This piece closes the top of a prosthetic shank and carries the knee's end stops. Datum: the centre of the tube's top end; the knee axis runs side to side, 32 mm above it.

- Tube: outside 40 mm front to back. Its mouth is 36 mm front to back. The side walls are 36.4 mm apart over their middle 22.8 mm, running out in 6.5 mm radii, to a depth of 37 mm.
- Two 9.95 mm cross pins run side to side through the tube, 8 and 28 mm down. Screws in their ends squeeze the tube's side walls hard.
- The two side plates of the knee must stand 58 mm apart.
- Two rubber pads, 42 × 14 × 8 mm, long side across the leg, centred 16.5 mm in front of and behind the axis. Their tops are 12 mm up, where the 55 mm wide knee head meets them.

After 2.5 mm of squeeze the head must land on something solid. One pad position can see 10 kN. Make two a year.

Squeezing a hollow tube would dent it, so the block plugs it with a solid tongue: 36.35 mm wide in the 36.4 mm mouth, 36 mm deep and 18 mm front to back. The clamping force crosses the tongue, and both cross pins pass through reamed 10 mm bores in it. A 4 mm collar above nearly fills the mouth front to back, with 0.4 mm on each side.

The flange is 58 mm wide, so it sets the side plates' spacing itself. It is 9.5 mm thick, which puts its top 2.5 mm below the pads: those lands are the hard stop. A trough 46 mm wide runs between them, leaving 2 mm at each end of a pad for the rubber to bulge. Seats 1.5 mm deep keep the pads from sliding, and glue holds them in. Each pad lies across the tube's front or rear wall, so its load goes straight down into the tube. The lands overhang the tube's sides and join the middle only through the trough's floor, which is 5.5 mm thick but only 4 mm where the pads' seats run out past the tube's sides, so they are the place to watch in a proof test.

I mill it from 7075, for the lands and the pin bores.

The part in build123d (millimetres):

```python
"""Knee block."""

from typing import NamedTuple
from build123d import *

KNEE_Z = 510
SLIP = 0.05
SIDE_PLAY = 0.1  # beside each bush flange
EDGE = 0.5  # edge break and lead-in
PITCH = {3: 0.5, 4: 0.7, 5: 0.8, 6: 1, 8: 1.25}  # ISO coarse
CLEAR = {3: 3.4, 4: 4.5, 5: 5.5, 6: 6.6}
SINK = 2.24  # head of ISO 10642, in thread diameters
HEAD_W = 55
HEAD_BOSS_R = 20
BUSH_FLANGE_T = 1.4
CHEEK_X = HEAD_W / 2 + BUSH_FLANGE_T + SIDE_PLAY  # inner face
CHEEK_SLEEVE_Z = (-40, -60)  # from the knee axis
PAD_L, PAD_W, PAD_T, PAD_R, PAD_Y = 42, 14, 8, 3.5, 16.5  # stop pads
PAD_TRAVEL, PAD_SEAT, PAD_PLAY, PAD_BULGE = 2.5, 1.5, 0.3, 2  # they stand so far above the block's lands, in a trough that lets them spread
BLOCK_W, BLOCK_L, BLOCK_T, BLOCK_R = 2 * CHEEK_X, 50, 9.5, 4  # its width sets the cheeks' spacing
BLOCK_COLLAR_L, BLOCK_COLLAR_R, BLOCK_TONGUE_W, BLOCK_SPIGOT_L = 4, 7, 18, 36  # a solid tongue carries the cheek screws' preload across the tube
BLOCK_Z = KNEE_Z - HEAD_BOSS_R - PAD_TRAVEL - BLOCK_T  # top of the tube
PAD_Z = BLOCK_T + PAD_TRAVEL - PAD_T  # floor of a pad's seat, from the top of the tube
TUBE_W, TUBE_WALL = 40, 2
TUBE_SOCKET = (36.4, 35.8)
SPIGOT_W, TONGUE_W = TUBE_W - 2 * TUBE_WALL - 0.8, TUBE_SOCKET[0] - SLIP  # a lead into the raw bore; the fit in the milled one
SLEEVE_D = 10
WAY = {"+X": (1, 0, 0), "-X": (-1, 0, 0), "+Y": (0, 1, 0), "-Y": (0, -1, 0), "+Z": (0, 0, 1), "-Z": (0, 0, -1)}
SIDES = (1, -1)
DOWNWARD = (Align.CENTER, Align.CENTER, Align.MAX)


class Holes(NamedTuple):
    """Like holes in one face. how: drill, ream, tap, recess (flat floor) or sink (for a countersunk head)."""
    how: str
    d: float
    depth: float
    face: str
    at: list
    through: bool = False

    def spots(self, sunk=0):
        return [Plane(p, z_dir=WAY[self.face]).location * Pos(0, 0, -sunk) for p in self.at]


BLOCK_SLEEVES = Holes("ream", SLEEVE_D, TONGUE_W, "+X", [(TONGUE_W / 2, 0, KNEE_Z + z - BLOCK_Z) for z in CHEEK_SLEEVE_Z], True)


def drill_depth(holes):
    """Full-diameter depth of the drilled hole under a blind thread or reamed hole."""
    return holes.depth + (2 * PITCH[holes.d] if holes.how == "tap" else 1)


def core_d(holes):
    return holes.d - (PITCH[holes.d] if holes.how == "tap" else 0.2)


def cut_holes(*sets):
    for holes in sets:
        with Locations(*holes.spots()):
            r = CLEAR[holes.d] / 2 if holes.how == "sink" else holes.d / 2
            Cylinder(r, holes.depth, align=DOWNWARD, mode=Mode.SUBTRACT)
            if holes.how in ("tap", "ream") and not holes.through:
                Cylinder(core_d(holes) / 2, drill_depth(holes), align=DOWNWARD, mode=Mode.SUBTRACT)
            if holes.how in ("ream", "sink"):
                mouth = SINK * holes.d / 2 if holes.how == "sink" else r + EDGE
                Cone(r, mouth, mouth - r, align=DOWNWARD, mode=Mode.SUBTRACT)


def break_faces(part, axis, size=EDGE):
    """Breaks the outline of the two end faces along an axis."""
    ends = part.faces().filter_by(axis).sort_by(axis)
    chamfer([*ends[0].outer_wire().edges(), *ends[-1].outer_wire().edges()], size)


def rounded_plan(width, length, radius, z=0, y=0):
    with BuildSketch(Plane.XY.offset(z)) as sketch:
        with Locations((0, y)):
            RectangleRounded(width, length, radius)
    return sketch.sketch


def block_flange():
    return rounded_plan(BLOCK_W, BLOCK_L, BLOCK_R)


def block_collar():
    return rounded_plan(TONGUE_W, SPIGOT_W, BLOCK_COLLAR_R)


def block_tongue():
    return rounded_plan(TONGUE_W, BLOCK_TONGUE_W, 2)


def pad_trough():
    """Open to front and back; the lands on both sides are the hard stops."""
    return rounded_plan(PAD_L + 2 * PAD_BULGE, BLOCK_L + 16, 7, BLOCK_T)


def pad_seat(side):
    return rounded_plan(PAD_L + 2 * PAD_PLAY, PAD_W + 2 * PAD_PLAY, PAD_R + PAD_PLAY, PAD_Z, side * PAD_Y)


with BuildPart() as part:
    extrude(block_flange(), BLOCK_T)
    extrude(block_collar(), -BLOCK_COLLAR_L)
    extrude(block_tongue(), -BLOCK_SPIGOT_L)
    break_faces(part, Axis.Z)
    extrude(pad_trough(), PAD_Z + PAD_SEAT - BLOCK_T, mode=Mode.SUBTRACT)
    for side in SIDES:
        extrude(pad_seat(side), PAD_SEAT, mode=Mode.SUBTRACT)
    cut_holes(BLOCK_SLEEVES)

result = part.part
```
